A hob with 12 rows of teeth strikes the work about 13 times a second at 64 rpm, and its spindle needs a flywheel of at least 2 kg m² to steady it between strikes, at speeds up to 133 rpm. The flywheel sits on the spindle's rear end against a shoulder: from there a 60 mm seat runs back 62 mm, with an 18 × 11 × 50 mm key centred at 32.5 mm, and a nut presses a steel plate of 152 mm diameter onto the hub, which must end short of the seat's end to be clamped. Thirty a year are wanted, to run in the open among chips and oil mist.

Inertia grows with the square of the radius, so most of the iron goes into the rim. It is 516 mm across, 65 mm wide and 43 mm thick at its faces. At about 31 kg it gives 31 × (0.258² + 0.213²) / 2 = 1.7 kg m², and the 21 mm web brings the total to about 2.2.

Grey iron is heavy, cheap and strong enough: at 133 rpm the rim runs at only π × 0.516 × 133 / 60 = 3.6 m/s. For 30 a year it is cast in sand from a wooden pattern, which serves for every wheel; a foam one would burn away at each pour. The web stays as cast, with large fillets into rim and hub; rim, hub and bore are turned, the keyway is broached, and the wheel is balanced.

The hub is 152 mm across, like the plate. It is 59 mm long, 3 mm shorter than the seat, and set back 6 mm from the rim's outer face. Two 10 mm holes pass through the web.

The model, in OpenSCAD:

```openscad
// Flywheel. The rim's outer face is at z = 0, and the spindle's shoulder at z = 65.

$fn = 192;

FLYWHEEL_D = 516;
FLYWHEEL_Y = [-698, -633];
HUB_PLATE = [152, 6];
FLYWHEEL_BORE = 60;
KEY = [18, 11, 7, 4.4];  // DIN 6885: wide, high, deep in shaft and in hub
SLIP = 0.02;
ARC_STEP = 9;  // degrees per segment of a fillet
eps = 0.01;

r = FLYWHEEL_D / 2;
wide = FLYWHEEL_Y[1] - FLYWHEEL_Y[0];
hub = HUB_PLATE[0] / 2;
seat = HUB_PLATE[1];

function unit(v) = v / norm(v);
function xy(p) = [p[0], p[1]];

// Points of the arc that rounds corner p, between its neighbours a and b.
function arc(a, p, b, radius) =
    let (
        u = unit(a - p),
        v = unit(b - p),
        half = acos(u * v) / 2,
        centre = p + unit(u + v) * radius / sin(half),
        start = p + u * radius / tan(half) - centre,
        from = atan2(start[1], start[0]),
        sweep = (cross(u, v) < 0 ? 1 : -1) * (180 - 2 * half),
        steps = ceil(abs(sweep) / ARC_STEP)
    )
    [for (i = [0 : steps]) centre + radius * [cos(from + sweep * i / steps), sin(from + sweep * i / steps)]];

// A polygon through corners [u, v] or [u, v, radius].
module outline(corners) {
    n = len(corners);
    polygon([
        for (i = [0 : n - 1])
            let (c = corners[i])
            each len(c) == 3
                ? arc(xy(corners[(i + n - 1) % n]), xy(c), xy(corners[(i + 1) % n]), c[2])
                : [c]
    ]);
}

module keyed_bore(d, key, height) {
    translate([0, 0, -eps])
        cylinder(d = d, h = height + 2 * eps);
    translate([0, -(key[0] + SLIP) / 2, -eps])
        cube([d / 2 + key[3], key[0] + SLIP, height + 2 * eps]);
}

difference() {
    rotate_extrude()
        outline([
            [0, seat], [hub, seat], [hub, 22, 10], [r - 46, 22, 14],
            [r - 43, 0], [r, 0, 4], [r, wide, 4], [r - 43, wide],
            [r - 46, wide - 22, 14], [hub, wide - 22, 10], [hub, wide], [0, wide]
        ]);

    keyed_bore(FLYWHEEL_BORE, KEY, wide);

    for (a = [95, -26])
        rotate([0, 0, a])
            translate([156, 0, -eps])
                cylinder(d = 10, h = wide + 2 * eps, $fn = 96);
}
```
